Robot gripper fingers are painted aluminium and slip on glass and smooth plastic. Each needs a grip surface.

- Finger face: flat, 21 mm wide and 51 mm long, measured from the tip to a base block. The block stands 1 mm proud of the face, and the two blocks meet when the gripper shuts. The grip surfaces must meet at the same moment.
- The finger's two tip corners have a 2 mm radius.
- Grip force: between 50 and 78 N a finger. The heaviest object is 1.5 kg, held by friction alone.
- Most objects are taken in the outer two thirds of the finger.
- It must not mark labware, and wiping with alcohol must not harm it.
- It wears, so a college should be able to replace it.
- 200 a year.

Silicone sheet grips glass, leaves no marks and stands alcohol. The base block sets the thickness: 1 mm brings the pad level with it, so pads and blocks meet together.

The friction asked for is modest. Even at 50 N, two pads hold 1.5 kg with a coefficient of 14.7 / (2 × 50) = 0.15, so there is plenty left for wet objects and quick moves. The pressure over the whole pad is only 0.1 MPa.

I make it 19 × 36 mm. It stays 1 mm inside the finger's sides and tip, so an object sliding past does not catch its edge and peel it. The length covers the outer two thirds that do the work. The corners have a 2 mm radius for the same reason. Laser cutting from sheet needs no tool, and a replacement is just another cut piece to stick on. Common glues and tapes do not hold on silicone, so it takes neutral-cure silicone adhesive, pressed out to a thin film so that the pad stays level with the block. Peel off the old pad, rub away its glue with a plastic scraper, wipe the finger with alcohol, and leave the new pad a day to cure before the gripper is used.

The part in CadQuery (millimetres):

```python
"""Finger pad, drawn in its place on the partly open gripper: x is measured from the middle between the fingers, and z runs along the finger, whose tip is at 103.
The pad grips with its face at x = 14 and is glued to the finger at x = 15."""

import cadquery as cq

FINGER_X = 14
FINGER_W = 21
FINGER_TIP = 103
PAD_T, PAD_L = 1, 36


def make_finger_pad():
    return (
        cq.Workplane("YZ", origin=(FINGER_X, 0, FINGER_TIP - 1 - PAD_L / 2))
        .rect(FINGER_W - 2, PAD_L)
        .extrude(PAD_T)
        .edges("|X")
        .fillet(2)
    )


result = make_finger_pad()
```
